In a robot's shoulder joint, this part connects the reducer's output to the next link. Heights count from the link's shoulder. The link has a spigot 145.9 mm across and 13 mm high with an O-ring on its 144.7 mm nose, 16 M4 threads for countersunk screws that cross 82 mm radius at 7.3 mm, leaning 20° toward the shoulder, the first 11.25° from a 4 mm clocking pin at 77.5 mm radius. The joint housing's face stands at 13 mm and turns past at 120°/s; its lip seal, 154 mm in bore, lies at 13.5 to 18.5 mm. The gear's output face is at 23.5 mm, 142 mm across, with 12 M5 threads on a 132 mm circle. A 35 mm cable tube passes the centre; its 53 mm collar seats at 17.5 mm with three M3 screws on a 45 mm circle and an O-ring. A 9.6 mm wide rubber ring in a 164 mm seat hides the link screws. Peak torque and bending moment are each 459 N m. Make 2,000 a year.

The load passes from twelve gear screws to sixteen link screws in 26.5 mm of height. I turn the part from 6061-T6 and then drill it. The seal rubs at only 0.16 m/s, so a steel track is not needed. But bare 6061-T6 is too soft for a lip seal, and dust under the lip would wear a groove into it. So the 154 mm neck gets 0.03 mm of hard anodising and a polish, with the rest masked. Half of the layer grows outward, so I turn the neck to 153.97 mm.

The web is 10 mm thick at the gear, with the M5 heads sunk in from the link's side. Class 12.9 screws at half yield pull 7.7 kN each, and hold 12 × 7.7 × 0.15 × 66 = 915 N m by friction. Nearer the centre the web is dished to 5 mm, which saves weight and still takes the tube's M3 threads.

The skirt's wall is 11 mm, and 9 mm under the rubber ring, deep enough to sink the leaning screws. They pull the skirt down onto the link's shoulder. Its bore narrows behind the pilot, with a tapered lead-in, so the O-ring seals beyond the screw holes. A 3 mm rim keeps the rubber ring in place, and a 0.5 mm gap clears the turning housing.

The model, in build123d:

```python
"""Shoulder output flange. z = 0 is the joint housing's face, so the link's shoulder lies at z = -13."""

import math
from dataclasses import dataclass
from functools import cache
from build123d import *

SPIGOT_L, PILOT_L, NOSE_STEP = 13, 7, 0.6  # the screws cross the pilot; the O-ring lies inside them, on a slimmer nose, and passes their holes untouched
SKIRT_WALL = 11
SPIGOT_WALL = 6
FIT = 0.03
EASY_FIT = 0.1
LEAD = 0.5  # lead-in chamfer
RADIAL_AT, RADIAL_LEAN = 7.3, 20
RADIAL_M = 4
RADIAL_SINK = (9.1, 7.5)
DOWEL_D, DOWEL_L, DOWEL_IN, PIN_PLAY = 4, 8, 6.5, 0.2  # clocking pin, its place inside the outer radius, and its play in the mating hole
SEAT_W = 10
SEAT_DEPTH = 2
RUN_GAP = 0.5
NECK_IN = 7  # the neck is drawn as finished: hard anodised 0.03 thick and polished, for the lip seal
CAP_LAP = 2.5
NOTCH_DEPTH = 13
EFFICIENCY = 0.75  # of the gears
GEAR_PILOT = 3
OUTPUT_N = 12
FLOOR_T = 12.5
CAN_WALL = 5.5
CAN_PILOT = 2
BEARING_W = 7
GEAR_GROOVE = (1.4, 0.75)
REAR_T = 4
REAR_LIP = 2.4
SHIM_T = 0.6
END_PLAY = 0.03
K5 = 0.004  # a ground bearing seat, on the radius
WINDING_RIM = 2
SHAFT_WALL = 6
TUBE_FLANGE = (9, 3)
BRAKE_H = 18
ENCODER_HUB = 8
READ_GAP = 0.5
READER_L = 10
READER_H = 8
TRACK_PITCH = 11
PLATE_T = 4
PLATE_HUB = 2
PLATE_LIP = (0.9, 1.2)
BOARD_T = 1.6
SPACER = (3.2, 7, 0.5)
WIDE_GROMMET = (7.5, 5.5)
BOARD_SCREW_ANGLE, SOCKET_BESIDE = 45, 12  # the brake's and both control sockets stand this far beside a board screw
WIDE_PHASE_PLUG = (39.6, 7.4, 9.9, 17)  # Micro-Fit 3.0, 2 x 12 ways
HEAVY_PLUG = (21.6, 7.4, 9.9, 17)  # Micro-Fit 3.0, 2 x 6 ways
WIRE_D = 1.6
PITCH = {3: 0.5, 4: 0.7, 5: 0.8, 6: 1, 10: 0.75, 25: 1.5}
CLEAR = {3: 3.4, 4: 4.5, 5: 5.5}
HEAD = {3: 5.5, 4: 7, 5: 8.5}  # ISO 4762
SINK_RELIEF, DRILL_POINT = 0.45, 0.3  # a drill that sinks a cone goes this far past the cone's edge; its point, in diameters
DOWN = (Align.CENTER, Align.CENTER, Align.MAX)


@dataclass(eq=False)
class Module:
    """One size of joint. z runs along its axis from the housing's output face to the cap; the side port points along x."""

    name: str
    r: float  # barrel and port
    port_z: float
    port_x: float
    seam_z: float  # the slanted cap seam, on the axis
    top: float
    cap_edge: float
    cap_draft: float
    cap_screw_r: float
    cap_angles: tuple
    radial_n: int
    wall: float
    port_wall: float
    window_r: float  # 0: the port is open
    gear_size: int
    ratio: int
    gear_d: float
    gear_l: float
    race_w: float
    brim_t: float
    spline_d: float
    cam_w: float
    out_pcd: float
    spline_pcd: float
    gear_m: int
    screw_l: tuple  # output and ledge screws, spline screws, cam screws
    web_t: float
    flange_t: float
    flange_r: float
    ledge_t: float
    ledge_r: float
    ledge_n: int
    stator_d: float
    stator_bore: float
    stack: float
    winding: float
    winding_room: float  # from the winding to the can's rim
    rotor_bore: float
    front_bearing: tuple  # number, bore, outside, width
    rear_bearing: tuple
    tube_bearing: tuple
    input_seal_d: float
    inner_seal_d: float
    brake_d: float
    post_l: float  # standoffs of the encoder plate
    bridge_screw: str  # button heads where the bridge ends close under the cap's recesses
    lead_d: float
    lead_grommet: tuple
    motor_plug: tuple
    motor_socket_in: float  # from the board's edge
    port_plug: tuple
    tube_plug: tuple
    board_hole_d: float  # lets the board come off over the tube's plugs
    gear_torque: tuple  # the mean load and the repeated peak that the gear may carry
    motor_torque: float  # all day
    brake_torque: float
    speed: float
    amps: float  # rms, at the gear's repeated peak
    grams: tuple  # gear unit, motor, brake

    def __post_init__(self):
        self.skirt_r = self.r - SKIRT_WALL
        self.bore_r = self.skirt_r - SPIGOT_WALL
        self.cup_r = self.gear_size * 1.27  # the size is the pitch circle in tenths of an inch
        self.race_r = self.spline_d / 2 + 2
        self.gear_z = RUN_GAP + self.web_t
        self.race_z = self.gear_z + self.race_w
        self.can_z = self.gear_z + self.gear_l
        self.cam_z = self.can_z - 1 - self.cam_w
        self.ledge_z = self.can_z + self.flange_t
        self.floor_z = self.can_z + FLOOR_T
        self.split_z = self.floor_z - CAN_PILOT  # where the can stands on the front flange
        self.stack_z = self.floor_z + 1.5 + self.winding
        self.rear_z = self.stack_z + self.stack + self.winding + self.winding_room
        self.brake_z = self.rear_z + REAR_T
        self.shim_z = self.brake_z - REAR_LIP - END_PLAY - SHIM_T
        self.hub_z = self.brake_z + BRAKE_H + 0.5
        self.shaft_z = (self.can_z - 3, self.hub_z + ENCODER_HUB - 1)
        self.plate_z = self.brake_z + self.post_l
        self.track_z = self.plate_z - READER_H - READ_GAP
        self.board_z = self.plate_z + PLATE_T + SPACER[2]
        self.socket_z = self.board_z + BOARD_T
        self.can_r = self.stator_d / 2 + CAN_WALL
        self.can_bore_r = self.stator_d / 2 - WINDING_RIM + 0.5
        self.can_screw_l = 5 * math.ceil((self.brake_z - self.split_z + 5) / 5)
        self.pilot_r = self.can_r + 0.5
        self.post_r = self.can_r - CAN_WALL / 2
        self.board_r = self.can_r + 2
        self.way_r = (self.board_r + self.r - self.wall) / 2 - 0.5  # cables pass between cartridge and wall
        self.lead_r = (self.brake_d + self.stator_d) / 4
        self.shaft_r = self.front_bearing[1] / 2
        self.hollow_r = self.shaft_r - SHAFT_WALL
        self.brake_seat_r = self.rear_bearing[1] / 2 - 0.5
        self.flats = 2 * self.brake_seat_r - 2
        self.encoder_seat_r = self.brake_seat_r - 1.5
        self.tube_d = self.tube_bearing[1]
        self.tube_end = self.plate_z + PLATE_T - PLATE_LIP[1]
        self.output_track_r = self.tube_bearing[2] / 2 + PLATE_HUB + 0.5 + READER_L / 2
        self.motor_track_r = self.output_track_r + TRACK_PITCH
        self.brim_ring_r = self.gear_d / 2 - 2 * self.gear_m  # O-rings, both inside their circles of screws
        self.brim_r = self.brim_ring_r - 1.5
        self.spline_ring_r = math.ceil(self.cup_r) + 1.5
        self.tube_z = self.gear_z - 6  # where the cable tube's flange lies on the output flange
        self.mouth_z = self.tube_z - TUBE_FLANGE[1]
        self.notch_z = self.top - NOTCH_DEPTH
        self.rim_z = self.seam_z + CAP_LAP
        self.plate_hole_r = self.tube_bearing[2] / 2 - PLATE_LIP[0]
        self.side_angle = BOARD_SCREW_ANGLE - math.degrees(math.asin(SOCKET_BESIDE / self.post_r))
        self.rated = min(self.gear_torque[0], round(self.motor_torque * self.ratio * EFFICIENCY))


SHOULDER = Module(
    "Shoulder", r=84, port_z=89, port_x=99, seam_z=148, top=196, cap_edge=11, cap_draft=1, cap_screw_r=72, cap_angles=(45, 135, 225, 315), radial_n=16,
    wall=3.5, port_wall=4.5, window_r=42, gear_size=32, ratio=120, gear_d=142, gear_l=42, race_w=26, brim_t=3.5, spline_d=110, cam_w=13, out_pcd=132, spline_pcd=100, gear_m=5, screw_l=(16, 30, 16),
    web_t=10, flange_t=7, flange_r=75, ledge_t=7, ledge_r=70, ledge_n=12,
    stator_d=115, stator_bore=80, stack=25, winding=6.5, winding_room=4, rotor_bore=58, front_bearing=(6810, 50, 65, BEARING_W), rear_bearing=(6809, 45, 58, BEARING_W), tube_bearing=(6707, 35, 44, 5),
    input_seal_d=58, inner_seal_d=52, brake_d=96, post_l=40, bridge_screw="Cap", lead_d=WIRE_D, lead_grommet=WIDE_GROMMET, motor_plug=WIDE_PHASE_PLUG, motor_socket_in=11, port_plug=HEAVY_PLUG, tube_plug=HEAVY_PLUG, board_hole_d=24,
    gear_torque=(281, 459), motor_torque=4.3, brake_torque=6, speed=120, amps=25, grams=(2600, 1290, 520))


def outline(corners):
    """Corners (r, z), (r, z, chamfer) or (r, z, 0, radius) of a closed section, as points (r, z, middle of the arc that leads there)."""
    points = []
    for k, (r, z, *edge) in enumerate(corners):
        here = Vector(r, z)
        back, on = ((Vector(*corners[i % len(corners)][:2]) - here).normalized() for i in (k - 1, k + 1))
        if len(edge) == 2:
            half = math.radians(back.get_angle(on)) / 2
            reach, middle = edge[1] / math.tan(half), here + (back + on).normalized() * edge[1] * (1 / math.sin(half) - 1)
            points += [(here + back * reach, None), (here + on * reach, (middle.X, middle.Y))]
        else:
            points += [(here + way * edge[0], None) for way in (back, on)] if edge else [(here, None)]
    return [(p.X, p.Y, middle) for p, middle in points]


def section(corners):
    """The half section of a round piece, in the plane XZ."""
    points = outline(corners)
    with BuildSketch(Plane.XZ) as sketch:
        with BuildLine():
            for (*a, _), (*b, middle) in zip(points, points[1:] + points[:1]):
                ThreePointArc(tuple(a), middle, tuple(b)) if middle else Line(tuple(a), tuple(b))
        make_face()
    return sketch.sketch


def polar(r, angle, z=0):
    return Rot(0, 0, angle) * Pos(r, 0, z)


def circle_of(r, n, z, start=0, under=False):
    """n places on a circle, looking up or, if under, down."""
    return [polar(r, start + 360 * k / n, z) * Rot(180 * under, 0, 0) for k in range(n)]


def spokes_of(s, r):
    """Places at the radius r on the leaning axes of a coupling's screws, looking outward, clear of the clocking pin at x."""
    z = RADIAL_AT + (r - s.r + SEAT_DEPTH) * math.tan(math.radians(RADIAL_LEAN))
    return [polar(r, 360 * (k + 0.5) / s.radial_n, z) * Rot(0, 90 - RADIAL_LEAN, 0) for k in range(s.radial_n)]


@dataclass
class Holes:
    """Holes that go down the z of each place. tap: depth of full thread; sink: diameter and depth of a counterbore; cone: diameter of a countersink, at the counterbore's floor if there is one."""

    name: str
    places: list
    d: float
    depth: float
    tap: float = 0
    ream: bool = False
    sink: tuple = None
    cone: float = 0
    through: bool = True

    def seats(self):
        return [at * Pos(0, 0, -self.sink[1]) if self.sink else at for at in self.places]


@cache
def sunk_cone(d, depth):
    """What a pointed drill and a countersink leave for a head that lies so deep."""
    r, meet = d / 2, SINK_RELIEF / (1 - 2 * DRILL_POINT)
    with BuildPart() as seat:
        revolve(section([(0, 0), (r, 0), (r, -depth - SINK_RELIEF), (r - meet, -depth - meet), (0, -depth - r)]), Axis.Z)
    return seat.part


def drill(*patterns):
    for holes in patterns:
        seat = holes.sink and holes.cone and sunk_cone(*holes.sink)
        with Locations(*holes.places):
            Cylinder((holes.d - PITCH[holes.d] if holes.tap else holes.d) / 2, holes.depth, align=DOWN, mode=Mode.SUBTRACT)
            if holes.tap:
                Cylinder(holes.d / 2, holes.tap, align=DOWN, mode=Mode.SUBTRACT)
            if seat:
                add(seat, mode=Mode.SUBTRACT)
            elif holes.sink:
                Cylinder(holes.sink[0] / 2, holes.sink[1], align=DOWN, mode=Mode.SUBTRACT)
            elif holes.cone:
                with Locations((0, 0, 0.5)):
                    Cone(0, holes.cone / 2 + 0.5, holes.cone / 2 + 0.5, align=DOWN, mode=Mode.SUBTRACT)


def skirt_corners(s, z=0):
    """From the bore that the O-ring seals in, over its lead-in, to the mouth at z."""
    return [(s.skirt_r - NOSE_STEP, z + PILOT_L + 1.5), (s.skirt_r, z + PILOT_L + 0.4), (s.skirt_r, z, 0.8)]


def pin_holes(s, at, under=False):
    """Both are blind, so the pin is shut in: reamed beside a spigot, drilled with play in a skirt."""
    return Holes("clocking pin", [at * circle_of(s.r - DOWEL_IN, 1, 0, under=under)[0]], DOWEL_D + PIN_PLAY * under, DOWEL_L / 2 + 1, ream=not under, through=False)


def skirt_holes(s, at):
    places = [at * p for p in spokes_of(s, s.r)]
    return [Holes("radial screws", places, CLEAR[RADIAL_M], SKIRT_WALL + 2, sink=RADIAL_SINK, cone=RADIAL_SINK[0]), pin_holes(s, at, under=True)]


def flange_corners(s):
    seat, neck, top, pilot = s.r - SEAT_DEPTH, s.r - NECK_IN, s.gear_z + GEAR_PILOT, (s.gear_d + EASY_FIT - FIT) / 2
    hole, dish = s.tube_d / 2 + K5 + FIT / 2, s.out_pcd / 2 - HEAD[s.gear_m] / 2 - 2.5
    recess, floor = s.tube_d / 2 + GEAR_GROOVE[1], s.tube_z + GEAR_GROOVE[0]  # of the cable tube's O-ring
    return [(hole, floor), (recess, floor), (recess, s.tube_z, 0.3), (dish - s.tube_z + RUN_GAP, s.tube_z), (dish, RUN_GAP), (s.skirt_r - NOSE_STEP, RUN_GAP), *skirt_corners(s, -SPIGOT_L), (s.r, -SPIGOT_L),
            (s.r, -SEAT_W), (seat, -SEAT_W), (seat, -RUN_GAP), (neck, -RUN_GAP), (neck, top, 0.8), (pilot, top, LEAD), (pilot, s.gear_z),
            (s.brim_r, s.gear_z), (s.brim_r - 1, s.gear_z - 1), (hole, s.gear_z - 1)]


def tube_places(s, z):
    return circle_of(s.tube_d / 2 + TUBE_FLANGE[0] / 2 + 0.5, 3, z, 30, under=True)


def flange_holes(s):
    gear = Holes("gear screws", circle_of(s.out_pcd / 2, OUTPUT_N, RUN_GAP, under=True), CLEAR[s.gear_m], s.web_t, sink=(HEAD[s.gear_m] + 1, s.gear_m + 0.5))
    return [gear, Holes("cable tube screws", tube_places(s, s.tube_z), 3, 5, tap=5), *skirt_holes(s, Pos(0, 0, -SPIGOT_L))]


@cache
def make_output_flange(s):
    with BuildPart() as flange:
        revolve(section(flange_corners(s)), Axis.Z)
        drill(*flange_holes(s))
    return flange.part


result = make_output_flange(SHOULDER)
```
